- Frame of a small underwater gripper: it carries two jaws and turns with the wrist.
- Datum: the wrist flange's front face, forward positive.
- Flange: pilot of 13.96 x 2.5 mm; two M4 screws come through it, 13 mm either side of the axis, and stand 6 mm proud.
- An 8 mm push rod comes through the middle. Its crosshead, 17 wide and 11 thick, lies between 10 and 31 mm with the jaws shut and moves 12 mm forward.
- Jaws: 12 mm thick, hub radius 7. Their pivots are 24 mm either side of the axis, at 15 mm. The 5 mm pins have 24.2 mm between head and clip.
- The shut jaws leave a round opening of 32 mm, centred at 69 mm, which must stay free.
- A pivot sees up to 700 N.
- Sand and sea water. 12 a year.

Both pivots must stay parallel and in line with the wrist, so the yoke is milled from one block of 6061, its pivot holes reamed in a single set-up. Hard anodising gives the pins a surface that sand wears slowly.

A slot 12.4 mm wide takes the jaws with 0.2 mm each side. Its floor lies 1 mm behind their hubs and leaves a 7 mm wall, enough thread for the two M4 screws. A 14 mm bore in the back fits the flange's pilot.

At the pivots the block is 24 mm thick, as the pins ask, which leaves cheeks of 5.8 mm. With 700 N shared by two cheeks, the pin bears on each with 350 / (5 x 5.8) = 12 MPa.

Further forward the cheeks narrow to a tongue, 38 mm wide and 20 thick. It covers the crosshead over its whole stroke, which ends at 43 mm. The tongue's front edge is hollowed to a 16 mm radius, so the round opening stays free.

The part in FreeCAD (millimetres):

```python
"""Yoke, on the wrist's axis with z forward; the flange's front face, the brief's datum, lies on z = 9."""

import FreeCAD as App
import Part
from FreeCAD import Vector

LEAD_IN = 0.4
FLANGE_Z = 5
FLANGE_T = 4
FLANGE_BOLT = 13
PILOT_D = 14
PILOT_L = 2.5
ROD_D = 8
YOKE_Z, YOKE_W, YOKE_H, YOKE_BASE, YOKE_WALL = FLANGE_Z + FLANGE_T, 62, 24, 31, 16
TONGUE_W, TONGUE_H, TONGUE_END, YOKE_SLOT = 38, 20, 64, 12.4
PIVOT = (24, 24)
PIVOT_D = 5
JAW_EYE_Z = 78
JAW_EYE_R = 16


def drilled(d, depth, x=0):
    return Part.makeCylinder(d / 2, depth + 0.5, Vector(x, 0, YOKE_Z - 0.5))


def led_in(d, depth):
    """A bore that takes another piece, with a chamfer where it opens, so far down."""
    return [
        drilled(d, depth),
        Part.makeCone(d / 2 + LEAD_IN, d / 2, LEAD_IN, Vector(0, 0, YOKE_Z)),
    ]


def yoke_blank():
    outline = [
        (-YOKE_W / 2, YOKE_Z),
        (YOKE_W / 2, YOKE_Z),
        (YOKE_W / 2, YOKE_BASE),
        (TONGUE_W / 2, YOKE_BASE),
        (TONGUE_W / 2, TONGUE_END),
        (-TONGUE_W / 2, TONGUE_END),
        (-TONGUE_W / 2, YOKE_BASE),
        (-YOKE_W / 2, YOKE_BASE),
    ]
    points = [Vector(x, -YOKE_H / 2, z) for x, z in outline]
    plan = Part.Face(Part.makePolygon(points + points[:1]))
    blank = plan.extrude(Vector(0, YOKE_H, 0))
    corners = [e for e in blank.Edges if e.BoundBox.YLength > YOKE_H / 2]
    blank = blank.makeFillet(3.5, corners)
    eye = Part.makeCylinder(JAW_EYE_R, 2 * YOKE_H, Vector(0, -YOKE_H, JAW_EYE_Z), Vector(0, 1, 0))
    return blank.cut(eye)


yoke = yoke_blank()

cuts = []
for s in (-1, 1):
    # step down to the tongue
    y = s * (TONGUE_H + YOKE_H) / 2 - YOKE_H / 2
    cuts.append(Part.makeBox(YOKE_W, YOKE_H, TONGUE_END, Vector(-YOKE_W / 2, y, YOKE_BASE)))
cuts.append(Part.makeBox(YOKE_W, YOKE_SLOT, TONGUE_END, Vector(-YOKE_W / 2, -YOKE_SLOT / 2, YOKE_WALL)))
for x in (PIVOT[0], -PIVOT[0]):
    cuts.append(Part.makeCylinder(PIVOT_D / 2, 2 * YOKE_H, Vector(x, -YOKE_H, PIVOT[1]), Vector(0, 1, 0)))
cuts += led_in(PILOT_D, PILOT_L + 0.5)
cuts.append(drilled(ROD_D + 1, YOKE_WALL - YOKE_Z))
for x in (FLANGE_BOLT, -FLANGE_BOLT):
    cuts.append(drilled(4, YOKE_WALL - YOKE_Z, x))

for tool in cuts:
    yoke = yoke.cut(tool)

result = yoke.removeSplitter()
Part.show(result)
```
